Front frame of a draw-out temperature controller, carrying keys and boards. Millimetres; x (right), z from the front's middle, y rearwards from its face.

- Case flange: 96 x 48, at y 10; a 92 x 44 lip reaches y 6.5. At the left, within z ±10.5, the lip is missing and the flange is notched 1.2 deep, to let the latch through. Hole for a finger-released latch: x -39.8, 9.8 wide, from y 22.85.
- Display board: 79 x 38 x 1.6, 84 wide within z ±11.7, notched to x -37 within z ±5.5, face at y 9. Switches at x -34, 12, 23, 34, z -10.5, tops at y 4; 1 N over 0.25.
- Digit blocks 52.2 x 19 at (-3, 6.2) and 32.1 x 14 at (-11.5, -11.3); lamps 5.2 x 3.8 at x ±34, z 10.2 and 5, and (-34, -0.2).
- Two 1.6 boards at z ±14.8, with tenons reaching x ±41.2, y 26.5.
- A film lies loose over the keys; at most 4 N a key.
- V-0; 50,000 a year.

Keys, latch and board holders all need to flex a little, so I mould them with the frame in PC-ABS V0. That saves separate pieces and their assembly.

Each key hangs on a link 2.5 mm wide and 1 mm thick. Over a stroke of 0.35 mm the link takes about 0.5 N, which leaves most of the 4 N for switch and film. A pip behind the key ends 0.1 mm from the switch.

Four posts carry the display board, and barbs on four arms catch its edges by 0.45 mm. The same arms have mortises for the level boards' tenons, so the pull on the chassis goes through plastic and not through connectors.

The latch starts as a tab in a notch at the left edge and cranks inward to a 2 mm tongue. Its barb enters the case wall by 0.7 mm.

Two side cores form the mortises, and the left one also the latch's barb. Windows in the face let the mould reach the arms' barbs, and the film hides them.

CAD program (CadQuery, mm):

```python
"""Bezel."""

from math import radians, tan
import cadquery as cq

FRONT_W, FRONT_H, FRONT_R, RIM_R, SEAM_BREAK = 96, 48, 1.2, 0.4, 0.3
BODY_W = 91
BODY_R = 1
WALL, INNER_R, DRAFT, PLAY = 1.8, 0.6, 0.5, 0.2
SEAM_Y = 10
CHANNEL_D = 3.8
LEAD_IN = 1.3
LEAD_ANGLE = 30
RIM_W = 1.3
RIM_H = 0.8
SPACER_T = 0.3
DIGITS = 4
PV_X = -3
PV_Z = 6.2
PV_PITCH = 13.2
SV_X = -11.5
SV_Z = -11.3
SV_PITCH = 8.2
PV_BODY = (12.6, 19, 8)
SV_BODY = (7.5, 14, 7.2)
LAMP_X = 34
LAMP_Z = 10.2
LAMP_PITCH = 5.2
KEY_XS = (-34, 12, 23, 34)
KEY_Z = -10.5
KEY_W = 7
KEY_SLIT = 1
PIP_D = 2
LINK_L, LINK_W, LINK_T = 10, 2.5, 1
NOTCH_Y, NOTCH_W, NOTCH_D, TAB_W, GRIP_W, GRIP_H = 1.6, 21, 1.2, 18, 16, 0.8
TAB_T, HEEL_Y, CRANK_T, TONGUE_W, TONGUE_T = 1.5, 9.6, 2.5, 9, 2
CATCH_Y, CATCH_W, CATCH_L, CATCH_H = 23, 8, 4.5, 0.9
END_PLAY = 0.15  # of the latch and of the boards in their arms
ARM_W, ARM_T, ARM_R, ARM_END_Y = 6, 1.6, 0.5, 30
BARB_W, BARB_H, BARB_L, BARB_LAND, BARB_ROOT = 3.2, 0.45, 2, 0.5, 0.3
BARB_WINDOW, SHUT_OFF = (1.6, 4.4), 3  # three sides of each window lean more, as steel shuts on steel there
TOP_POST_X, LOW_POST_X, POST_W, POST_H = 14, 28.7, 1.2, 2.6
PCB_T = 1.6
DISPLAY_Y, DISPLAY_W, DISPLAY_H = 9, 79, 38
CARD_Z = 14.8
TENON_END_Y = 26.5
MORTISE_Y = 13.8
SWITCH_H = 5
PIP_GAP = 0.1
LED_W = 5.2
LED_H = 3.8
SIDE_X = BODY_W / 2
FLOOR_X = SIDE_X - CHANNEL_D
PLATE_Y = RIM_H + WALL
CARD_Y = DISPLAY_Y + PCB_T
TAB_X = NOTCH_D - FRONT_W / 2
TONGUE_X = WALL + 1.5 * PLAY - FLOOR_X
BARB_Y = CARD_Y + PLAY / 2
LAMPS = [(x, LAMP_Z - i * LAMP_PITCH) for x, count in ((-LAMP_X, 3), (LAMP_X, 2)) for i in range(count)]
KEYS = [(x, KEY_Z) for x in KEY_XS]
POSTS = [(s * x, up * (DISPLAY_H - POST_H) / 2) for x, up in ((TOP_POST_X, 1), (LOW_POST_X, -1)) for s in (-1, 1)]


def across(y):
    """The plane parallel to the front at depth y; a negative extrusion runs rearward."""
    return cq.Workplane("XZ", origin=(0, y, 0))


def lean(length, angle=DRAFT):
    """What the draft, or a lead-in, takes off a side over that length."""
    return length * tan(radians(angle))


def rounded(width, height, radius):
    return cq.Sketch().rect(width, height).vertices().fillet(radius)


def on_link_ends(height):
    """Centres of rectangles of that height that stand on the far ends of the keys' links."""
    return [(x, KEY_Z - LINK_L + height / 2) for x in KEY_XS]


def display_openings():
    return (
        across(RIM_H)
        .moveTo(PV_X, PV_Z)
        .rect(DIGITS * PV_PITCH + PLAY, PV_BODY[1] + 4 * PLAY)
        .extrude(-WALL)
        .moveTo(SV_X, SV_Z + 2 * PLAY)
        .rect(DIGITS * SV_PITCH + PLAY, SV_BODY[1] + 8 * PLAY)
        .extrude(-WALL)
        .pushPoints(LAMPS)
        .ellipse(LED_W / 2 + PLAY, LED_H / 2 + PLAY)
        .extrude(-WALL)
    )


def mortises(reach=ARM_T):
    """Go through the bezel's arms, and so far outward."""
    length = TENON_END_Y + END_PLAY - MORTISE_Y
    return (
        cq.Workplane("YZ", origin=(DISPLAY_W / 2, 0, 0))
        .pushPoints([(MORTISE_Y + length / 2, -CARD_Z), (MORTISE_Y + length / 2, CARD_Z)])
        .rect(length, PCB_T + PLAY)
        .extrude(ARM_T + reach)
        .mirror("YZ", union=True)
    )


def bezel_windows():
    """The free way from the front to the arms' barbs and the latch's crank; the overlay covers it."""
    sections = []
    for run in (0, BARB_Y - RIM_H):
        width = BARB_WINDOW[0] - lean(run) - lean(run, SHUT_OFF)
        x = DISPLAY_W / 2 + BARB_ROOT - lean(run) - width / 2
        section = across(RIM_H + run).moveTo(x, CARD_Z).rect(width, BARB_WINDOW[1] - 2 * lean(run, SHUT_OFF))
        sections.append(section.val())
    windows = cq.Workplane(obj=cq.Solid.makeLoft(sections, True))
    windows = windows.mirror("YZ", union=True).mirror("XY", union=True)

    sections = []
    flare = lean(HEEL_Y - CRANK_T - PLATE_Y, SHUT_OFF)
    for y, margin in ((RIM_H, flare), (PLATE_Y, flare), (HEEL_Y - CRANK_T, 0)):
        tab_in = TAB_X + TAB_T + lean(y - RIM_H)
        width = TONGUE_X + TONGUE_T + margin - tab_in
        section = across(y).moveTo(tab_in + width / 2, 0).rect(width, TONGUE_W + 2 * margin)
        sections.append(section.val())
    return windows.union(cq.Workplane(obj=cq.Solid.makeLoft(sections, True)))


tongue_in, flare = TONGUE_X + TONGUE_T, lean(LEAD_IN, LEAD_ANGLE)

bezel = across(SEAM_Y).placeSketch(rounded(FRONT_W, FRONT_H, FRONT_R)).extrude(SEAM_Y, taper=DRAFT)
bezel = bezel.faces("<Y").edges().fillet(RIM_R)
bezel = bezel.faces(">Y").edges().chamfer(SEAM_BREAK)
bezel = bezel.cut(
    across(0).placeSketch(rounded(FRONT_W - 2 * RIM_W, FRONT_H - 2 * RIM_W, RIM_R)).extrude(-RIM_H)
)
cavity = (
    across(SEAM_Y)
    .placeSketch(rounded(FRONT_W - 2 * WALL, FRONT_H - 2 * WALL, BODY_R))
    .extrude(SEAM_Y - PLATE_Y, taper=DRAFT)
    .faces("<Y")
    .edges()
    .fillet(INNER_R)
)
bezel = bezel.cut(cavity)
# lead-in for the case's lip
bezel = bezel.cut(
    across(SEAM_Y)
    .placeSketch(rounded(FRONT_W - 2 * (WALL - flare), FRONT_H - 2 * (WALL - flare), BODY_R + flare))
    .extrude(LEAD_IN + PLAY, taper=LEAD_ANGLE)
)

# Posts that carry the display board; each key has a pip behind it, and stands proud up to the film
bezel = bezel.union(
    across(PLATE_Y).pushPoints(POSTS).rect(POST_W, POST_H).extrude(PLATE_Y - DISPLAY_Y, taper=DRAFT)
)
bezel = bezel.union(
    across(PLATE_Y)
    .pushPoints(KEYS)
    .circle(PIP_D / 2)
    .extrude(PLATE_Y - DISPLAY_Y + SWITCH_H + PIP_GAP, taper=DRAFT)
)
bezel = bezel.union(across(RIM_H).pushPoints(KEYS).rect(KEY_W, KEY_W).extrude(SPACER_T))

# Slits round the keys, openings for digits and lamps; the keys' links are sunk clear of the adhesive
slit_h = LINK_L + KEY_W / 2 + KEY_SLIT
slits = (
    across(RIM_H)
    .pushPoints(on_link_ends(slit_h))
    .rect(KEY_W + 2 * KEY_SLIT, slit_h)
    .extrude(-WALL)
    .pushPoints(on_link_ends(LINK_L))
    .rect(LINK_W, LINK_L)
    .cutBlind(-WALL)
    .pushPoints(KEYS)
    .rect(KEY_W, KEY_W)
    .cutBlind(-WALL)
)
bezel = bezel.cut(slits).cut(display_openings())
sunk_l = LINK_L - KEY_W / 2
bezel = bezel.cut(
    across(RIM_H).pushPoints(on_link_ends(sunk_l)).rect(LINK_W, sunk_l).extrude(LINK_T - WALL)
)

# Latch: a tab in the notch, cranked to a tongue whose barb drops into the case
bezel = bezel.cut(
    cq.Workplane("XY")
    .polyline(
        [
            (-FRONT_W / 2, NOTCH_Y),
            (TAB_X, PLATE_Y),
            (TAB_X + WALL, PLATE_Y),
            (TAB_X + WALL, SEAM_Y),
            (-FRONT_W / 2, SEAM_Y),
        ]
    )
    .close()
    .extrude(NOTCH_W / 2, both=True)
)
bezel = bezel.union(
    across(PLATE_Y).moveTo(TAB_X + TAB_T / 2, 0).rect(TAB_T, TAB_W).extrude(PLATE_Y - HEEL_Y, taper=DRAFT)
)
grip_t = GRIP_H + TAB_T / 2
bezel = bezel.union(
    across(HEEL_Y).moveTo(TAB_X - GRIP_H + grip_t / 2, 0).rect(grip_t, GRIP_W).extrude(TAB_T)
)
crank_l = tongue_in - TAB_X - TAB_T / 2
bezel = bezel.union(
    across(HEEL_Y).moveTo(tongue_in - crank_l / 2, 0).rect(crank_l, TONGUE_W).extrude(HEEL_Y - PLATE_Y)
)
bezel = bezel.union(
    across(HEEL_Y)
    .moveTo(TONGUE_X + TONGUE_T / 2, 0)
    .rect(TONGUE_T, TONGUE_W)
    .extrude(HEEL_Y - CATCH_Y - CATCH_L, taper=DRAFT)
)
bezel = bezel.union(
    cq.Workplane("XY", origin=(TONGUE_X, CATCH_Y, 0))
    .polyline([(BARB_ROOT, -PLAY), (BARB_ROOT, CATCH_L), (-CATCH_H, CATCH_L), (-CATCH_H, PLAY)])
    .close()
    .extrude(CATCH_W / 2, both=True)
)
bezel = bezel.cut(
    cq.Workplane("XY", origin=(TONGUE_X, CATCH_Y, 0))
    .polyline([(-CATCH_H, PLAY + BARB_LAND), (TONGUE_T / 2, CATCH_L), (-CATCH_H, CATCH_L)])
    .close()
    .extrude(TONGUE_W / 2, both=True)
)

# Four arms: their barbs hold the display board on the posts, and their mortises carry the level boards
bezel = bezel.union(
    across(PLATE_Y)
    .rarray(DISPLAY_W + PLAY + ARM_T, 2 * CARD_Z, 2, 2)
    .placeSketch(rounded(ARM_T, ARM_W, ARM_R))
    .extrude(PLATE_Y - ARM_END_Y, taper=DRAFT)
)
bezel = bezel.cut(
    cq.Workplane("YZ")
    .pushPoints([(ARM_END_Y, z + s * ARM_W / 2) for z in (-CARD_Z, CARD_Z) for s in (-1, 1)])
    .polygon(4, ARM_W / 2)
    .extrude(SIDE_X, both=True)
)
bezel = bezel.cut(mortises())
barbs = (
    cq.Workplane("XY", origin=(DISPLAY_W / 2, BARB_Y, CARD_Z))
    .polyline([(-BARB_H, 0), (BARB_ROOT, 0), (BARB_ROOT, BARB_L), (-BARB_H, BARB_LAND)])
    .close()
    .extrude(BARB_W / 2, both=True)
    .mirror("YZ", union=True)
    .mirror("XY", union=True)
)
bezel = bezel.union(barbs).cut(bezel_windows())

result = bezel
```
